A pilot's camera on a small drone hangs between two of these brackets, one on each side, and is tilted by hand. For one bracket, take x = 0 on the camera's side face, z = 0 on the frame plate's top and y = 0 at the pivot. The pivot axis runs along x at z = 3. The camera has an M2 thread there, 3.3 mm deep, and the same screw must clamp the chosen tilt. The plate has two M2 clearance holes at x = 3, y = ±5.1. The camera weighs 6 g, so a 10 g bump puts 0.3 N on each bracket. The camera must swing freely from 7 degrees down to 52 degrees up. 3,000 brackets a year.

The load is tiny; the clamping screw is what matters. I print the bracket in PETG, foot down. It gives a little under the screw instead of cracking, and the part is too small and simple to need a mould.

The foot is 16 × 5.8 × 3.2 mm and holds both plate screws. The pivot is only 3 mm above the plate, so its 5.9 mm round boss merges with the foot and just clears the plate.

The pivot screw's head sits in a counterbore that leaves a 2.2 mm web. An M2 × 5 screw then enters the camera by 2.8 mm and can't bottom in the 3.3 mm thread. The inner side is flat round the screw, so friction against the camera's side holds the tilt. Holes are 2.4 mm, to allow for printing.

The model, in build123d:

```python
"""Camera bracket."""

from build123d import *

HEAD_D = 3.8
PRINTED_HOLE = 2.4
PIVOT_H = 3
BRACKET_L, BRACKET_W, BRACKET_H, BRACKET_PITCH, BRACKET_SCREW_X, BRACKET_BOSS, BRACKET_WEB = 16, 5.8, 3.2, 10.2, 3, 5.9, 2.2


def rounded(corners):
    """A face with a radius at each corner (x, y, radius)."""
    turn = sum(a[0] * b[1] - a[1] * b[0] for a, b in zip(corners, corners[1:] + corners[:1]))
    corners = corners if turn > 0 else corners[::-1]
    with BuildSketch(mode=Mode.PRIVATE) as shape:
        Polygon(*[c[:2] for c in corners], align=None)
        for x, y, radius in corners:
            if radius:
                fillet(shape.vertices().sort_by_distance((x, y))[0], radius)
    return shape.sketch


with BuildPart() as bracket:
    with BuildSketch():
        add(rounded([(0, -BRACKET_L / 2, 0), (BRACKET_W, -BRACKET_L / 2, 2), (BRACKET_W, BRACKET_L / 2, 2), (0, BRACKET_L / 2, 0)]))
    extrude(amount=BRACKET_H)
    with BuildSketch(Plane.YZ):
        Polygon((-BRACKET_L / 2, BRACKET_H), (BRACKET_L / 2, BRACKET_H), (1, PIVOT_H + BRACKET_BOSS / 2 - 0.2), (-1, PIVOT_H + BRACKET_BOSS / 2 - 0.2), align=None)
    extrude(amount=1)
    with BuildSketch(Plane.YZ):
        with Locations((0, PIVOT_H)):
            Circle(BRACKET_BOSS / 2)
    extrude(amount=BRACKET_W + 0.4)
    with Locations(Plane.YZ.offset(BRACKET_W + 0.4)):
        with Locations((0, PIVOT_H)):
            CounterBoreHole(PRINTED_HOLE / 2, HEAD_D / 2 + 0.15, BRACKET_W + 0.4 - BRACKET_WEB)
    with Locations([(BRACKET_SCREW_X, k * BRACKET_PITCH / 2) for k in (1, -1)]):
        Hole(PRINTED_HOLE / 2)

result = bracket.part
```
